On a hand-driven slide's carriage, this block takes the feed screw's thrust, carries the lock's clamp lever and points to a scale. Measured out from the carriage's side, up from the slide's underside and along from the block's middle, a 38 x 25 mm lock plate fills the first 4 mm, with M3 screws at ±13 mm, 4 and 21 mm up; on it lies a 0.76 x 11 mm strip, centred 12.5 mm up, gripped 16 mm up by a 6 x 1.5 mm shoe under an M5 x 16 lever stud, with an 8 x 6.3 mm spring under its washer. The screw pushes with 474 N on an anvil's 4 x 6 mm shank, 13.5 mm out and 12.5 mm up, at the left or right end by axis, the lever clamps with 1 kN, the locked deck takes 250 N, and the yearly need is 200.

Three jobs meet in one block so that drive, lock and scale share the same reference. It is milled from 6061-T6, inner face first, then the outer face, with the anvil seats drilled in a jig and reamed to 3.97 mm, for a press fit on the shank. It is anodised.

- **Thickness:** 16 mm. The shoe's seat takes 3 mm and the spring's seat 5 mm, which leaves 8 mm of M5 thread, 1.6 times the stud's diameter, to carry 1 kN in aluminium.
- **Channel:** 12 mm wide and 1.3 mm deep. The strip has 0.5 mm free at each edge and over its face, so it doesn't rub on the block when the lock is open.
- **Screws:** four M3, in counterbores 7 mm deep. The upper pair is nearer the stud and takes about 350 N a screw (1,000 x 12 / 17 / 2).
- **Anvil seats:** one in each end, so one block serves both axes.
- **Length:** 38 mm, like the plate. A square end face crosses the strip and reads the scale.

The part in CadQuery (millimetres):

```python
"""Stop block."""

import cadquery as cq

M3, M4, M5, M6 = 3, 4, 5, 6
CLEAR = {M3: 3.4, M4: 4.3, M6: 6.6}
CBORE = {M3: 6, M6: 11.1}
PRESS = -0.03
SLIDE_H = 25
TRACK_Z = SLIDE_H / 2
DOWEL_D = 4
DRIVE_D = 13.5
ANVIL_SEAT_DEEP = 9
BLOCK_L = 38
BLOCK_D = 20
BLOCK_HOLES = (26, 17)
BLOCK_CBORE_DEEP = 7
BACK_T = 4
CHANNEL_W = 12
CHANNEL_DEEP = 1.3
LOCK_Z = 16
SHOE_SEAT_D = 6.3
SHOE_SEAT_DEEP = 3
DRAG_SEAT_D, DRAG_SEAT_DEEP = 8.5, 5
SIGNS = (-1, 1)

block = (
    cq.Workplane("XY", origin=(0, BACK_T, 0))
    .box(BLOCK_L, BLOCK_D - BACK_T, SLIDE_H, centered=(True, False, False))
    # channel for the lock strip
    .copyWorkplane(cq.Workplane("XZ", origin=(0, BACK_T, TRACK_Z)))
    .rect(BLOCK_L, CHANNEL_W)
    .cutBlind(-CHANNEL_DEEP)
    .copyWorkplane(cq.Workplane("ZX", origin=(0, BLOCK_D, TRACK_Z)))
    .rarray(BLOCK_HOLES[1], BLOCK_HOLES[0], 2, 2)
    .cboreHole(CLEAR[M3], CBORE[M3], BLOCK_CBORE_DEEP)
    .copyWorkplane(cq.Workplane("XZ", origin=(0, BACK_T, LOCK_Z)))
    .pushPoints([(0, 0)])
    .cboreHole(M5, SHOE_SEAT_D, SHOE_SEAT_DEEP)
    .copyWorkplane(cq.Workplane("ZX", origin=(0, BLOCK_D, LOCK_Z)))
    .pushPoints([(0, 0)])
    .hole(DRAG_SEAT_D, DRAG_SEAT_DEEP)
)

for s, plane in zip(SIGNS, ("ZY", "YZ")):  # the anvil goes in either end
    block = (
        block.copyWorkplane(cq.Workplane(plane, origin=(s * BLOCK_L / 2, DRIVE_D, TRACK_Z)))
        .pushPoints([(0, 0)])
        .hole(DOWEL_D + PRESS, ANVIL_SEAT_DEEP)
    )

result = block
```
